The pad of a label applicator picks up a 100 x 100 mm paper label by suction, printed side against the pad, and presses it on to a product. You design the plate that touches the label; 100 a year.

The label weighs under 5 g. It slides on from a peel edge that lies 1 mm behind the pad and 1 mm below its face, while air jets blow it upward. It must glide in without catching. Behind your plate sits a flat 100 x 100 mm aluminium plate with a 0.5 mm rubber sheet between. The aluminium has six M3 threads for your plate's screws, and the rubber has holes to match: three 44 mm left of centre and three 44 mm right, each time one in the middle and one 44 mm to the front and to the rear of it. Suction arrives there through one 5 mm port, 30 mm left of centre and 36 mm toward the front. The ejector moves 42 l/min and draws about 0.5 bar when the holes are covered. The pad lands with up to 120 N. The plate wears, so it must be replaceable.

Paper has to slide on this face thousands of times, so I choose acetal: it is slippery, wears slowly and mills cleanly. At 100 a year it doesn't justify a mould.

The face is 100 x 100 mm like the label, and 4 mm thick. A 1 mm chamfer round its edge lets the incoming label ride up instead of catching. Forty-nine 1 mm holes at 12 mm pitch spread the suction. Covered, they hold 38 mm² x 0.05 N/mm² = 1.9 N, against a label weight of 0.05 N.

One port has to feed them all. Seven channels, 5 mm wide and 2.8 mm deep, are milled in the back, one for each row, and an eighth crosses them in line with the port. That leaves a 1.2 mm floor under the channels. The 120 N landing is spread over the whole face, so the floor is hardly loaded.

Six countersunk M3 screws near two edges squeeze the rubber and let the plate be changed. In countersinks of 6.7 mm, the full width of their heads, these would have no depth to spare: they could lie flush with the new face, and as the acetal wears they would stand proud and catch the label. So the countersinks are 7.3 mm across, which sinks the heads 0.3 mm; the plate is due for changing when the face has worn down to them.

The part in build123d (millimetres):

```python
"""Pad face. Channels in its back join the rows of suction holes to the port."""

import math
from build123d import *

X, Y, Z = Vector(1, 0, 0), Vector(0, 1, 0), Vector(0, 0, 1)
CUT = Mode.SUBTRACT
CLEAR = {3: 3.4, 4: 4.5, 5: 5.5, 6: 6.6, 8: 9}
SUNK = 2.24  # ISO 10642 head over its thread
PAD_SIDE = 100
PAD_R = 2
FACE_T = 4
PAD_PITCH, PAD_ROWS, PAD_HOLE, CHANNEL_W, CHANNEL_DEEP, PAD_ENTRY = 12, 7, 1, 5, 2.8, 1
PAD_PORT = (-30, -36)
FACE_SCREWS = [(x, y) for x in (-44, 44) for y in (-44, 0, 44)]
FACE_SUNK = 0.3  # the screws' heads below the new face, which wears


def across(axis, at):
    """The sketch plane square to x, y or z at that coordinate; its axes are the other two, in order."""
    return {"x": Plane.YZ.offset(at), "y": Plane.XZ.offset(-at), "z": Plane.XY.offset(at)}[axis]


def outline(points, radius=0):
    """A polygon; a third number, or radius, rounds that corner."""
    with BuildSketch() as sketch:
        corners = [p[:2] for p in points]
        turning = sum(a[0] * b[1] - a[1] * b[0] for a, b in zip(corners, corners[1:] + corners[:1]))
        Polygon(*(corners if turning > 0 else corners[::-1]), align=None)
        for p in points:
            if r := p[2] if len(p) > 2 else radius:
                fillet(sketch.vertices().sort_by_distance((p[0], p[1], 0))[0], r)
    return sketch.sketch


def rectangle(w, h, at=(0, 0), radius=0):
    return outline([(at[0] + i * w / 2, at[1] + j * h / 2) for i, j in ((-1, -1), (1, -1), (1, 1), (-1, 1))], radius)


def slot(w, long, at=(0, 0), angle=0):
    with BuildSketch() as sketch:
        with Locations(at):
            SlotOverall(long, w, rotation=angle)
    return sketch.sketch


def prism(sketch, axis, start, end, mode=Mode.ADD):
    """Extrudes a sketch along x, y or z."""
    extrude((across(axis, start) * sketch).faces(), amount=abs(end - start), dir={"x": X, "y": Y, "z": Z}[axis] * math.copysign(1, end - start), mode=mode)


def seat(point, way):
    """A place at that point whose z points that way."""
    return Plane(origin=point, z_dir=way).location


def turned(profile, points=((0, 0, 0),), way=Z, mode=Mode.ADD):
    """Revolves (diameter, height) pairs about an axis through each point."""
    half = Face(Wire.make_polygon([(d / 2, 0, h) for d, h in profile]))
    body = Solid.revolve(half, 360, Axis.Z)
    add([seat(p, way) * body for p in points], mode=mode)


def drill(points, way, d, deep, sink=0, point=False):
    """Holes from these points; sink is the diameter of a 90 degree countersink or lead-in."""
    mouth = [(sink, 0), (d, (sink - d) / 2)] if sink else [(d, 0)]
    turned([(0, 0), *mouth, (d, deep), (0, deep + 0.3 * d * point)], points, way, CUT)


def countersink(points, way, size, deep, under=0):
    """Holes for countersunk screws; under is the depth of their heads below the surface."""
    drill(points, way, CLEAR[size], deep, sink=round(SUNK * size + 2 * under, 2))


def on_z(z, points):
    return [(*p, z) for p in points]


PAD_LINES = [PAD_PITCH * (k - PAD_ROWS // 2) for k in range(PAD_ROWS)]

with BuildPart() as face:
    prism(rectangle(PAD_SIDE, PAD_SIDE, radius=PAD_R), "z", 0, FACE_T)
    chamfer(face.faces().sort_by(Axis.Z)[0].edges(), PAD_ENTRY)
    long = PAD_LINES[-1] - PAD_LINES[0] + CHANNEL_W
    with BuildSketch(Plane.XY.offset(FACE_T)):
        add([slot(CHANNEL_W, long, (0, y)) for y in PAD_LINES] + [slot(CHANNEL_W, long, (PAD_PORT[0], 0), 90)])
    extrude(amount=-CHANNEL_DEEP, mode=CUT)
    drill([(x, y, 0) for x in PAD_LINES for y in PAD_LINES], Z, PAD_HOLE, FACE_T)
    countersink(on_z(0, FACE_SCREWS), Z, 3, FACE_T, FACE_SUNK)

result = face.part
```
